Fixed to the sliding head of a portable magnetic drill, this rack turns the feed pinion's rotation into 90 mm of travel and also stops the head at both ends. It lies in a slot 12.1 mm wide and 9 mm deep and is held from behind by three M5 screws that reach 6.5 mm into it; from the middle screw the others are 76 mm up and down. The pinion has 13 teeth of module 1.5 with a profile shift of 0.5, its axis is 25 mm from the slot's floor, and it works from 114 to 24 mm below the middle screw. At the ends of travel the fixed stops are 94 mm above and 129 mm below that screw. The feed force is 1,500 N, or 4.1 kN if someone leans on a handle; 1,500 are needed a year.

The rack's ends meet the fixed stops, so its length is set: 94 + 129 = 223 mm. When a stop is hit, the force runs straight from teeth to end face and spares the screws.

The section is 12 x 16 mm. The width fits the slot, and the height puts the reference line 14.5 mm from the floor, 10.5 mm from the pinion's axis, as its shifted teeth need. Seven millimetres stand out of the slot, enough for the 3.4 mm deep teeth.

It is 42CrMo4 bright bar, sawn and tapped. The teeth are cut in one pass and induction hardened, which leaves the back tough, and the bar is blackened against rust. The teeth run on well above the stretch that the pinion uses.

The M5 threads are 8 mm deep and blind. Their tapping holes end 3 mm below the tooth roots, so no hole breaks into a tooth gap.

The part in CadQuery (millimetres):

```python
"""Rack."""

from math import pi, radians, tan
import cadquery as cq

PITCH = {3: 0.5, 4: 0.7, 5: 0.8, 6: 1, 8: 1.25, 10: 1.5}  # ISO metric coarse
RISE, FALL = 5, 85  # the head's travel up and down from the height SLIDE_Z
RAIL_TOP = 330
PINION_Z = 122
LEDGE = 17
SLIDE_Z = 231
RACK_H = 16
RACK_W = 12
RACK_SCREWS = [-76, 0, 76]
RACK_TOP, RACK_L = RAIL_TOP - RISE - SLIDE_Z, RAIL_TOP - LEDGE - RISE - FALL
FEED_TEETH = (1.5, 13, 0.5)
FEED_BACKLASH = 0.1


def drill(body, places, d, depth):
    holes = cq.Workplane("YZ").pushPoints(places).circle(d / 2).extrude(depth)
    return body.cut(holes)


def tap(body, places, d, depth, pitch=None):
    """A thread, and its tapping hole two pitches deeper."""
    pitch = pitch or PITCH[d]
    body = drill(body, places, d, depth)
    return drill(body, places, round(d - pitch + 0.001, 1), depth + 2 * pitch)


RACK_PITCH = pi * FEED_TEETH[0]
RACK_GAPS = [PINION_Z - SLIDE_Z + (k + 0.5) * RACK_PITCH for k in range(-4, 39)]

module, slope = FEED_TEETH[0], tan(radians(20))
line, half = RACK_H - module, RACK_PITCH / 4 + FEED_BACKLASH / 2

gap = [
    (h * module, side * (half + h * module * slope))
    for h, side in ((1.2, -1), (1.2, 1), (-1.25, 1), (-1.25, -1))
]
gaps = cq.Sketch().push([(line, z) for z in RACK_GAPS]).polygon(gap + gap[:1])

rack = cq.Workplane("XY", origin=(0, 0, RACK_TOP - RACK_L)).box(
    RACK_H, RACK_W, RACK_L, centered=(False, True, False)
)
rack = rack.cut(cq.Workplane("XZ").placeSketch(gaps).extrude(RACK_W, both=True))
rack = tap(rack, [(0, z) for z in RACK_SCREWS], 5, 8)

result = rack
```
